Each of a toy drone's four motor pods stands on a foot that softens landings and doesn't slide on a smooth table. The pod's floor is 0.8 mm thick with a 2.4 mm hole in its middle; from the floor's underside, motor leads pass 1.2 mm up at radii above 1.9 mm, and the motor itself begins 3.3 mm up. Three air slots in the floor, between radii of 2.55 and 3.8 mm, must stay open. The foot may reach 5 mm below the pod. The craft weighs 50 g and may land on one foot after a 1 m fall, which is 0.5 J. Production takes 800,000 feet a year, fitted by hand without glue.

Grip, cushioning and a push fit all ask for a soft material, so the foot is moulded in TPE.

It is a plug 4.4 mm across and 3.5 mm tall, with a sole rounded by 0.5 mm. At that width it stays 0.35 mm clear of the air slots. A 2.4 mm stem fills the hole in the pod's floor, and above it a 3.2 mm bead holds 0.4 mm over the edge all round. The bead tapers to 1.8 mm at its tip, so a thumb can push it through. It ends 1.9 mm above the floor's underside, short of the motor, and its 1.6 mm radius keeps it inside the leads.

The foot softens light landings, but not the 1 m fall. Squeezed to half its height, a TPE of Shore A 60 takes about 0.8 mJ/mm³, so the plug's 50 mm³ take 0.04 J of the 0.5 J. At the full 5 mm of height it would still be only 0.06 J. The pod and its spokes must bear the other 0.46 J. Their designer is asked to drop the craft from 1 m onto one foot, and to strengthen them if they crack or stay bent, before the moulds are made.

The bead is an undercut, but the material is soft enough to strip out of a plain mould. A hard plastic foot would need a mould that opens round the bead, and slots in its stem to let it through the floor's hole.

The part in FreeCAD (millimetres):

```python
"""Foot. Heights count from the sole; the underside of the pod's floor lies at POD_Z."""

import FreeCAD as App
import Part
from FreeCAD import Vector

WALL = 0.8
POD_Z = 3.5
FOOT_D, FOOT_STEM_D, FOOT_BEAD_D = 4.4, 2.4, 3.2

r, stem, bead, neck = FOOT_D / 2, FOOT_STEM_D / 2, FOOT_BEAD_D / 2, POD_Z + WALL
foot = Part.makeCone(r - 0.1, r, POD_Z)
sole_edges = [e for e in foot.Edges if isinstance(e.Curve, Part.Circle) and abs(e.CenterOfMass.z) < 1e-6]
foot = foot.makeFillet(0.5, sole_edges)
foot = foot.multiFuse([
    Part.makeCylinder(stem, WALL, Vector(0, 0, POD_Z)),
    Part.makeCylinder(bead, 0.25, Vector(0, 0, neck)),
    Part.makeCone(bead, stem - 0.3, 1.1 - 0.25, Vector(0, 0, neck + 0.25)),
]).removeSplitter()

result = foot
Part.show(result)
```
